The back half of a washing machine door clamps the window and carries latch, handle and hinge. Heights run back from the door's front plane; angles start at the hinge, anticlockwise seen from the drum.
- Window flange: 336 mm across, back face at 33.8 mm; the window's body behind it is 300 mm.
- Front half: inside radius 222 mm; 7.8 mm bosses on radius 205 at 45, 79, 113, 155, 193, 227, 271, 315°, and 205 mm out at 0 and ±62. Tops at 32.5 mm, or 32.1 above and below the window, for 3.9 mm screws.
- Hook: 13 mm hub on a 5 mm pin, 195 mm out at 180°, 20 mm back; up to 250 N on the pin. Its 7 mm wide shank passes out through the back, 197 to 202 mm out, and swings 16° outward. Its spring's two legs press rearward 180 mm out, 24.4 mm back, 17.5 mm either side of the hook's middle.
- Handle: 5 mm pin, 191 mm out, 18 mm back, square to the 164° radius; levers 29 mm below that radius and 20 above; 400 N rearward at the lower bearing, 300 N forward at the upper.
- Hinge: four 9.5 × 9.5 mm bushes, 209 mm out, 22 mm back, starting 5.7 mm either side of ±35; 355 N each. Between each pair an 11 mm wide arm runs out through the back and swings 170°, past the outer edge.
- Wet, 80 °C; 200,000 yearly.

Three mechanisms hang on this piece in hot, wet air, so I mould it in polypropylene with 30% glass fibre. The show face is 2.5 mm thick, with ribs and bearings on the other side.

An inner lip of 159 mm radius overlaps the window's flange by 9 mm. Screw heads sink into wells, and forks over two bosses set the ring in place.

The hook turns between two 3 mm cheeks; a third lug holds the head end of its pin. The handle's lower bearing is pressed rearward, so an open saddle will do. The upper one is pulled forward and has to be a closed eye. It is oval, 5.9 × 5.2 mm, because its core runs parallel to the hook's pin while the handle's pin crosses at 16°. A 2.4 mm beam joins these bearings.

Bush pockets are open toward the front and need no slides. Their 1.8 mm walls run on to the lip and tie to the screws. I expect the corner of the upper pocket to be overstressed at the full 355 N, so it is tested first.

The part in CadQuery (millimetres):

```python
"""Inner ring. The blue-grey back: it clamps the glass, and carries the latch, the handle and the hinge bushes."""

from math import atan2, cos, degrees, hypot, radians, sin, sqrt, tan
import cadquery as cq

WALL, RIB, RIB_DRAFT = 2.5, 1.4, 0.6
FRAME_R = 225
PORT_R = 150  # viewing port
BOSS_D = 7.8
RING_R, RING_Z, CROWN = 221.2, 38, 4.5
STEP_R, STEP, OPENING_R, LIP_Z = 174, 2, 159, 39.5
RING_RIB_ANGLES = [side * a for a in (22, 34, 56, 68, 102, 124, 146) for side in (-1, 1)]
WINDOW_X, WINDOW_W = (-208, -197), 12.5
BLOCK_Y, BLOCK_W, BLOCK_Z = 12, 5, 45.5  # buffer beside the hook
RAMP_X, RAMP_Y, RAMP_W, RAMP_DEPTH = (-203, -193), -9.7, 3.4, 3.5  # sunk ramp beside the hook
SLOT_X, SLOT_W = 185.5, 12.2
TIE_X = 6  # ribs either side of the screws at the hinge
FORK_ANGLES, FORK_H = (0, 193), 2  # forks over these two bosses set the ring on the frame
SCREW_R, SCREW_ANGLES = 205, (45, 79, 113, 155, 193, 227, 271, 315)
HINGE_SCREW_PITCH = 62
WELL_D, WELL_Z, CLEAR_D = 9.6, 35, 5  # clearance hole
SCREWS = [(SCREW_R * cos(radians(a)), SCREW_R * sin(radians(a))) for a in SCREW_ANGLES]
SCREWS += [(SCREW_R, n * HINGE_SCREW_PITCH) for n in (-1, 0, 1)]
FLANGE_R = 168
FLANGE_T = 5.3
SEAT_Z = 28.5
FLANGE_Z = SEAT_Z + FLANGE_T
PIVOT = (209, 0, 22)
ARM_Y = 35
ARM_W = 11
BUSH_D = 9.5
BUSH_L = 9.5
PLAY = 0.2
POCKET_T, ARCH_AT = 1.8, 5.4  # walls of the ring's pockets, which grip the bushes with no play
CRADLE_Z = 20
BUSH_Y = ARM_W / 2 + PLAY
BUSHES = [(y + side * BUSH_Y, side) for y in (-ARM_Y, ARM_Y) for side in (-1, 1)]
PIN_AT = (-195, 0, 20)  # under the catching face, so that the seal's push cannot open it
PIN_BORE = 5.2
LUG_YS, LUG_T, LUG_R = (-32.5, -8.3, 8.3), 3, 7  # the first holds the pin, the others are the hook's cheeks
PIN_Y = LUG_YS[0] - LUG_T / 2 - PLAY
WIRE = 1.5
COIL_R = 3.6
LEG_RIB_X, LEG_RIB_T = -180, 2.4  # the beam that joins the hook's lugs to the handle's bearings
SKEW = -16
DECK_Z = 33
PUSH_X = -215
AXLE_AT = (-191, 0, 18)
LEVER_YS, LEVER_T, LEVER_GAP = (-29, 20), 3.3, 0.65
EAR_YS = [y + side * ((LEVER_T + LUG_T) / 2 + LEVER_GAP) for y, side in zip(LEVER_YS, (1, -1))]  # the ring's open saddle and its closed eye, between the levers
EAR_Z, REST_Y = AXLE_AT[2] - 1, -8  # a rib of the frame shuts the saddle from below; the rest is in the door's axes
EYE_Z, EYE_W = AXLE_AT[2] - LUG_R, 5.9  # the eye is cored along y, and is so wide that the skewed pin just passes


def slope(angle):
    return tan(radians(angle))


def outline(points):
    """A closed outline in the XZ plane; a third number rounds that corner."""
    corners = [p[:2] for p in points]
    sketch = cq.Sketch().polygon(corners + corners[:1])
    for x, y, radius in (p for p in points if len(p) == 3):
        sketch = sketch.reset().vertices(cq.selectors.NearestToPointSelector((x, y, 0))).fillet(radius)
    return cq.Workplane("XZ").placeSketch(sketch.reset())


def rib(x0, x1, y0, y1, tip, root, turn=0, draft=RIB_DRAFT):
    """A rib with this plan at z = tip, growing by its draft toward z = root, turned about the door's axis."""
    height = abs(tip - root)
    grow = 2 * height * slope(draft)
    plane = cq.Plane(origin=((x0 + x1) / 2, (y0 + y1) / 2, root), xDir=(1, 0, 0), normal=(0, 0, tip - root))
    block = cq.Workplane(plane).rect(abs(x1 - x0) + grow, abs(y1 - y0) + grow).extrude(height, taper=draft)
    return block.rotate((0, 0, 0), (0, 0, 1), turn)


def web(start, end, thickness, tip, root, draft=RIB_DRAFT):
    """A drafted rib between two points of the plan."""
    dx, dy = end[0] - start[0], end[1] - start[1]
    bar = rib(0, hypot(dx, dy), -thickness / 2, thickness / 2, tip, root, degrees(atan2(dy, dx)), draft)
    return bar.translate((start[0], start[1], 0))


def post(x, y, d, tip, root, draft=RIB_DRAFT):
    """A drafted round boss or core pin, d across at z = tip."""
    height = abs(root - tip)
    cone = cq.Solid.makeCone(d / 2, d / 2 + height * slope(draft), height, cq.Vector(x, y, tip), cq.Vector(0, 0, root - tip))
    return cq.Workplane(obj=cone)


def rod(at, d, y0, y1):
    """A round bar along y, on the axis through at."""
    return cq.Workplane("XZ", origin=(at[0], y0, at[2])).circle(d / 2).extrude(y0 - y1)


def ring_top(r):
    return RING_Z + CROWN * (RING_R - r) / (RING_R - STEP_R)


def saddle(at, d, y0, y1, draft=0):
    """A round seat along y, open toward the front, that narrows by its draft from y0 to y1."""
    r = d / 2
    return (
        cq.Workplane(cq.Plane(origin=(at[0], y0, at[2]), xDir=(0, 0, 1), normal=(0, y1 - y0, 0)))
        .moveTo(0, -r)
        .threePointArc((r, 0), (0, r))
        .lineTo(-r, 1.1 * r)
        .lineTo(-r, -1.1 * r)
        .close()
        .extrude(abs(y1 - y0), taper=draft)
    )


def ring_skin(bottom):
    """Section of the ring's show face, down to bottom; its outer and inner walls lean 3 degrees."""
    top, lean = RING_Z + CROWN, slope(3)
    return [(RING_R + (RING_Z - bottom) * lean, bottom), (RING_R, RING_Z), (STEP_R, top), (STEP_R - STEP, top - STEP),
            (OPENING_R, LIP_Z), (OPENING_R - (LIP_Z - bottom) * lean, bottom)]


def ring_buffer():
    return rib(*WINDOW_X, BLOCK_Y - BLOCK_W / 2, BLOCK_Y + BLOCK_W / 2, BLOCK_Z, RING_Z, draft=1)


def ring_recesses():
    """The screw wells and the sunk ramp."""
    (x0, x1), top = RAMP_X, ring_top(-RAMP_X[0])
    floor = outline([(x0 - 10, top + RAMP_DEPTH), (x1, top - RAMP_DEPTH), (x1 + 2, top - RAMP_DEPTH), (x1 + 2, 0), (x0 - 10, 0)])
    recesses = rib(x0 - 2, x1, RAMP_Y - RAMP_W / 2, RAMP_Y + RAMP_W / 2, WELL_Z, top + 2, draft=1.5).cut(floor.extrude(-2 * RAMP_Y))
    for x, y in SCREWS:
        recesses = recesses.union(post(x, y, WELL_D, WELL_Z, top + 2, 1))
    return recesses


def skewed(x, y, z=0):
    """A place in the axes of the handle's pivot, in the door's."""
    c, s = cos(radians(SKEW)), sin(radians(SKEW))
    return x * c - y * s, x * s + y * c, z


def eye_bore():
    """The oval hole, along y, in which the upper end of the handle's pin turns."""
    at = skewed(AXLE_AT[0], EAR_YS[1], AXLE_AT[2])
    return cq.Workplane("XZ", origin=at).slot2D(EYE_W, PIN_BORE).extrude(LUG_T, both=True)


(px, _, pz), ax, hx = PIN_AT, AXLE_AT[0], PIVOT[0]
(wx0, wx1), top, beam_z, pocket_z = WINDOW_X, RING_Z + CROWN, pz + COIL_R + WIRE / 2, CRADLE_Z + 0.4
upper, (sx, sy) = SCREWS[3:5]  # either side of the latch
under, end = top - STEP - WALL, BUSH_L + PLAY / 2

ribs = [rib(px - LUG_R, LEG_RIB_X + 1.5, y - LUG_T / 2, y + LUG_T / 2, pz - LUG_R, top) for y in LUG_YS]  # latch lugs
ribs += [rib(-RING_R, -PORT_R + 10, y - RIB / 2, y + RIB / 2, FLANGE_Z + 0.4, top) for y in LUG_YS]  # carry them on to edge and lip
ribs += [rib(ax - LUG_R, LEG_RIB_X + 2, y - LUG_T / 2, y + LUG_T / 2, z, top, SKEW) for y, z in zip(EAR_YS, (EAR_Z, EYE_Z))]  # the pulled handle presses into the saddle and hangs in the eye
ribs += [rib(-RING_R, PUSH_X + 2, REST_Y - 1.6, REST_Y + 0.8, DECK_Z, top),  # the handle rests on this one
         rib(LEG_RIB_X - LEG_RIB_T / 2, LEG_RIB_X + LEG_RIB_T / 2, LUG_YS[0], skewed(ax + 3.5, EAR_YS[1])[1], beam_z, top),  # the spring's legs press on this
         web(skewed(ax, EAR_YS[1]), upper, LUG_T - 1, WELL_Z - 0.5, top),  # and this bridges the upper lever
         rib(RAMP_X[0] + 2.3, RAMP_X[1] + 1.8, RAMP_Y - RAMP_W, RAMP_Y + 1, FLANGE_Z + 0.5, top)]  # under the ramp
for x, y in ((LEG_RIB_X, LUG_YS[0]), (px - LUG_R + 1.2, LUG_YS[1])):  # tie the lugs to their screw
    short = WELL_D / 2 / hypot(x - sx, y - sy)
    ribs.append(web((x, y), (sx + (x - sx) * short, sy + (y - sy) * short), RIB, beam_z, top))
ribs += [rib(SLOT_X - POCKET_T, RING_R, y - SLOT_W / 2 - 1, y + SLOT_W / 2 + 1, pocket_z, top) for y in (-ARM_Y, ARM_Y)]  # close the hinge slots
for y, side in BUSHES:  # a pocket: two side walls, and an arch between the slot's wall and an end wall, which both run on to the lip
    for x0, x1 in ((-BUSH_D / 2 - POCKET_T, 0.2 - BUSH_D / 2), (BUSH_D / 2 - 0.2, BUSH_D / 2 + POCKET_T)):
        ribs.append(rib(hx + x0, hx + x1, y + side, y + side * (end + 1), pocket_z, top))
    ribs.append(rib(hx - BUSH_D / 2 - 1, RING_R, y + side * ARCH_AT, y + side * (ARCH_AT + POCKET_T), pocket_z, top))
    for at in (SLOT_W / 2 - BUSH_Y + 0.2, end - 0.1):
        y0, y1 = y + side * at, y + side * (at + POCKET_T)
        ribs += [rib(sqrt((FLANGE_R + 3) ** 2 - y0 ** 2), RING_R, y0, y1, pocket_z, top),
                 rib(PORT_R - 5, SLOT_X, y0 + side * 0.1, y1 - side * 0.1, FLANGE_Z + 0.4, top)]
wall = BUSH_Y + end + 1
for y0, y1 in ((-HINGE_SCREW_PITCH - 1, -ARM_Y - wall), (wall - ARM_Y, ARM_Y - wall), (ARM_Y + wall, HINGE_SCREW_PITCH + 1)):  # tie the pockets to their screws
    ribs += [rib(x - 0.9, x + 0.9, y0, y1, pocket_z, top) for x in (SCREW_R - TIE_X, SCREW_R + TIE_X)]
ribs += [rib(SCREW_R - 2.5, SCREW_R + 2.5, side * (BOSS_D + PLAY) / 2, side * (BOSS_D / 2 + POCKET_T), WELL_Z - WALL - FORK_H, WELL_Z - WALL + 0.5, turn)
         for turn in FORK_ANGLES for side in (-1, 1)]
ribs += [rib(OPENING_R + 1, RING_R - 1, -RIB / 2, RIB / 2, FLANGE_Z + 0.4, top, turn) for turn in RING_RIB_ANGLES]
ribs += [post(x, y, WELL_D + 3.6, WELL_Z - WALL, top) for x, y in SCREWS]
ring = ribs[0].union(cq.Workplane().newObject([r.val() for r in ribs[1:]]))
room = outline([(RING_R - 0.4, 0), (RING_R, FLANGE_Z), (RING_R - 1, RING_Z - 1), (STEP_R, top - 1), (STEP_R - 1, under + 1), (OPENING_R + 1, LIP_Z - 1), (OPENING_R + 1, 0)])
ring = ring.intersect(room.revolve(360, (0, 0, 0), (0, 1, 0)))

# the face, with an outer edge and an inner lip that presses on the glass
inside = [(RING_R - 1.9, FLANGE_Z), (RING_R - 2, RING_Z - WALL, 0.8), (STEP_R + 1, top - WALL), (STEP_R - 1, under), (OPENING_R + 2.2, LIP_Z - WALL + 0.2, 0.8), (OPENING_R + 2.1, FLANGE_Z)]
face = outline(ring_skin(FLANGE_Z) + inside[::-1]).revolve(360, (0, 0, 0), (0, 1, 0))
ring = ring.union(face).union(ring_buffer())
ring = ring.cut(rib(wx0 + 1.6, wx1 - 1.6, BLOCK_Y - 0.8, BLOCK_Y + 0.8, BLOCK_Z - 2, WELL_Z, draft=1))
ring = ring.cut(ring_recesses())
ring = ring.cut(cq.Workplane("XY", origin=(0, 0, WELL_Z)).pushPoints(SCREWS).circle(CLEAR_D / 2).extrude(2 * WALL, both=True))
ring = ring.cut(rib(wx0, wx1, -WINDOW_W / 2, WINDOW_W / 2, top, WELL_Z, draft=1))
for y in (-ARM_Y, ARM_Y):
    ring = ring.cut(rib(SLOT_X, FRAME_R, y - SLOT_W / 2, y + SLOT_W / 2, top, 0))
for y, side in BUSHES:
    ring = ring.cut(saddle(PIVOT, BUSH_D, y, y + side * end, RIB_DRAFT))
ring = ring.cut(rod(PIN_AT, PIN_BORE, PIN_Y, LUG_YS[-1] + LUG_T))
ring = ring.cut(saddle(AXLE_AT, PIN_BORE, LEVER_YS[0], 0).rotate((0, 0, 0), (0, 0, 1), SKEW))
ring = ring.cut(eye_bore())

result = ring
```
